- Hinge pin between a clamp arm and its gripping pad.
- Pad: two lugs, 12 mm thick, inner faces 222 mm apart, with 25 mm reamed holes. The pin turns with them.
- Arm: a hub between the lugs with a PTFE-lined bush at each end, bore 25 mm, 20 mm long, its middle 99 mm from the hinge's middle.
- Load: up to 27 kN across the pin, shared by both ends.
- Motion: 19° at each grip, all day, without grease.
- Cardboard dust and damp floors.
- It must not creep out sideways, and a workshop must be able to draw it.
- 120 a year.

Lined bushes without grease need a hard, smooth and rust-free partner, so the pin is hardened shaft steel, ground and chromed. At 24.95 mm it slides into the reamed lugs and runs in the bushes.

Each end carries 13.5 kN. The lug's middle stands 18 mm outside the bush's, which bends the pin with 243 N m, or 159 MPa. The bush sees 13,500 / (25 × 20) = 27 MPa.

The pin is 244 mm long, and each end lies 1 mm below the lug's outer face. An M10 thread in each end, 20 mm deep, holds a cap that is wider than the hole, so the pin can't creep out. The caps also grip the lugs, so that the pin can't turn in its holes. A flush pin of 246 mm wouldn't make that sure: the lugs are welded, and if they stand a little closer than 246 mm over their outer faces, the caps tighten on such a pin's ends and leave the lugs loose. At 244 mm the pin is still 1 mm short of the outer faces when the lugs stand 1 mm too close. With both caps off, the thread also takes a puller. Both ends have a 1 mm chamfer, to enter the bushes without scraping their lining.

The part in build123d (millimetres):

```python
"""Pad pin."""

import math
from collections import namedtuple
from build123d import *

PLAY = 0.05
COARSE = {6: 1, 8: 1.25, 10: 1.5, 12: 1.75, 16: 2, 20: 2.5, 24: 3}
Bore = namedtuple("Bore", "kind at along d depth pitch thread sink", defaults=(0, 0, 0))
DOWN = (0, 0, -1)


def tapped(at, d, thread, along=DOWN, pitch=0, depth=0):
    """A thread of that length, in a hole three pitches deeper unless its depth is given."""
    pitch = pitch or COARSE[d]
    return Bore("tap", at, along, d, depth or thread + 3 * pitch, pitch, thread)


def plain(d, start, end, lead=1):
    """Diameters and heights of a round with a chamfer at each end; a negative lead widens the mouths of a bore."""
    return [(d - 2 * lead, start), (d, start + abs(lead)), (d, end - abs(lead)), (d - 2 * lead, end)]


Bush = namedtuple("Bush", "bore seat length flange", defaults=(0,))
PIVOT_BUSH = Bush(25, 28, 20, 35)
PIVOT_D = PIVOT_BUSH.bore
PAD_LUG_Y, PAD_LUG_T = 111, 12
CAP_GAP = 1  # from each end of the pin to its cap, so that the caps grip the welded lugs and not the pin
Pin = namedtuple("Pin", "d half screw")
PAD_PIN = Pin(PIVOT_D, PAD_LUG_Y + PAD_LUG_T - CAP_GAP, 10)


def pin_profile(pin):
    return plain(pin.d - PLAY, -pin.half, pin.half)


def pin_holes(pin):
    return [tapped((0, 0, s * pin.half), pin.screw, 3 * pin.screw - 10, (0, 0, -s)) for s in (-1, 1)]


def outline(corners):
    """A face through corners (x, y), or (x, y, radius) where they are rounded."""
    points, runs = [Vector(c[0], c[1]) for c in corners], []
    for k, corner in enumerate(corners):
        p = points[k]
        if len(corner) < 3:
            runs.append((p,))
            continue
        back, on = (points[k - 1] - p).normalized(), (points[(k + 1) % len(points)] - p).normalized()
        half = math.acos(back.dot(on)) / 2
        leg, crown = corner[2] / math.tan(half), corner[2] / math.sin(half) - corner[2]
        runs.append((p + back * leg, p + (back + on).normalized() * crown, p + on * leg))
    edges = []
    for run, following in zip(runs, runs[1:] + runs[:1]):
        if len(run) == 3:
            edges.append(Edge.make_three_point_arc(*run))
        if (following[0] - run[-1]).length > 1e-6:
            edges.append(Edge.make_line(run[-1], following[0]))
    face = Face(Wire(edges))
    return face if face.normal_at().Z > 0 else -face


def half_section(outer, inner=()):
    """The section of a round piece beside the Z axis, from diameters and heights that both run upward."""
    inner = list(inner) or [(0, outer[-1][1])]
    if inner[0][0] == 0:
        inner = [(0, outer[0][1]), *inner]
    elif inner[-1][0] == 0:
        inner = [*inner, (0, outer[-1][1])]
    return Plane.XZ * outline([(d / 2, z) for d, z in [*outer, *reversed(inner)]])


def cut_grooves(grooves, open_to=200):
    """Grooves (root diameter, from z, to z), open to the outside, or to a smaller diameter if they lie in a bore."""
    for d, start, end in grooves:
        revolve(Plane.XZ * outline([(d / 2, start), (open_to / 2, start), (open_to / 2, end), (d / 2, end)]), Axis.Z, mode=Mode.SUBTRACT)


def cut_holes(holes):
    for h in holes:
        core = h.d - h.pitch
        wall = [(h.sink / 2, 0), (h.d / 2, (h.sink - h.d) / 2)] if h.sink else [(h.d / 2, 0)]
        if h.kind == "tap":
            wall += [(h.d / 2, h.thread), (core / 2, h.thread)]
        tip = h.depth + (0 if h.kind == "flat" else core / 2 / math.tan(math.radians(59)))
        section = Plane(origin=h.at, z_dir=h.along) * (Plane.XZ * outline([(0, 0), *wall, (core / 2, h.depth), (0, tip)]))
        revolve(section, Axis(h.at, h.along), mode=Mode.SUBTRACT)


def turned(outer, inner=(), grooves=(), holes=(), inner_grooves=()):
    with BuildPart() as piece:
        revolve(half_section(outer, inner), Axis.Z)
        cut_grooves(grooves)
        cut_grooves(inner_grooves, open_to=2)
        cut_holes(holes)
    return piece.part


pin = PAD_PIN

result = turned(pin_profile(pin), holes=pin_holes(pin))
```
